When a mecanum wheel drives, its rollers are pushed along their shafts, and this washer takes that push at a roller's end. It turns with the roller's aluminium core, whose end face is 20 mm across with a 15.97 mm bore, free to a depth of 2.2 mm. A fixed, polished steel race, 19 mm across, faces it 1.1 mm out from the core's end, and a 12 mm shaft passes through. The push is 760 N at rated torque and 1,520 N at peak, for a ninth of each wheel turn. In sideways travel the roller spins at about 470 rpm with the floor at its middle, and about 650 rpm near its ends. The joint is closed and can't be greased. A vehicle has 72, so 3,600 a year.

No grease can reach this joint, so the washer brings its own oil: it is turned from sintered bronze, and its pores are filled again after machining.

A flange, 19 mm across and 1 mm thick, carries the running face and matches the race. It leaves 0.1 mm of play. With the 12.2 mm bore the face has 167 mm², so 760 N makes 4.6 MPa, and 9.1 MPa at peak. At 650 rpm its mean speed is 0.53 m/s. Pressure times speed is then 2.4 MPa·m/s, but only for a ninth of the time, an average below 0.3.

Behind the flange is a pilot 2 mm long and 16.02 mm across. It is 0.05 mm larger than the core's bore, so it presses in and turns with the roller; a small chamfer starts it. Face, bore and pilot are cut in one holding, which keeps the running face square to the press fit.

The part in build123d (millimetres):

```python
"""Thrust washer. Oil-filled sintered bronze, pressed into the core's end; z = 0 is that end. It turns with the roller and takes the drive force on its face."""

import math
from build123d import *

NEEDLE_D = 16
THRUST_D, THRUST_T, THRUST_BORE, THRUST_PILOT_L = 19, 1, 12.2, 2  # 4.6 MPa at the rated torque, for a ninth of each turn


def broken(*points):
    """A turned contour of (diameter, z) by rising z; a third number chamfers that corner. Both ends meet a face."""
    out = []
    for k, (d, z, *edge) in enumerate(points):
        if not edge:
            out.append((d, z))
            continue
        for other in (k - 1, k + 1):
            d1, z1 = points[other][:2] if 0 <= other < len(points) else (d - 2 * edge[0], z)
            share = abs(edge[0]) / math.hypot((d1 - d) / 2, z1 - z)
            out.append((round(d + (d1 - d) * share, 3), round(z + (z1 - z) * share, 3)))
    return out


def half_section(outside, inside=None):
    inside = inside or [(0, outside[0][1]), (0, outside[-1][1])]
    with BuildSketch(Plane.XZ) as section:
        with BuildLine():
            Polyline([(d / 2, z) for d, z in [*outside, *reversed(inside)]], close=True)
        make_face()
    return section.sketch


def bore(d, z0, z1, edge=0):
    return broken((d, z0, -edge), (d, z1, -edge)) if edge else [(d, z0), (d, z1)]


THRUST_OUTSIDE = broken((NEEDLE_D + 0.02, -THRUST_PILOT_L, 0.3), (NEEDLE_D + 0.02, 0), (THRUST_D, 0), (THRUST_D, THRUST_T))
THRUST_INSIDE = bore(THRUST_BORE, -THRUST_PILOT_L, THRUST_T)

with BuildPart() as washer:
    revolve(half_section(THRUST_OUTSIDE, THRUST_INSIDE), Axis.Z)

result = washer.part
```
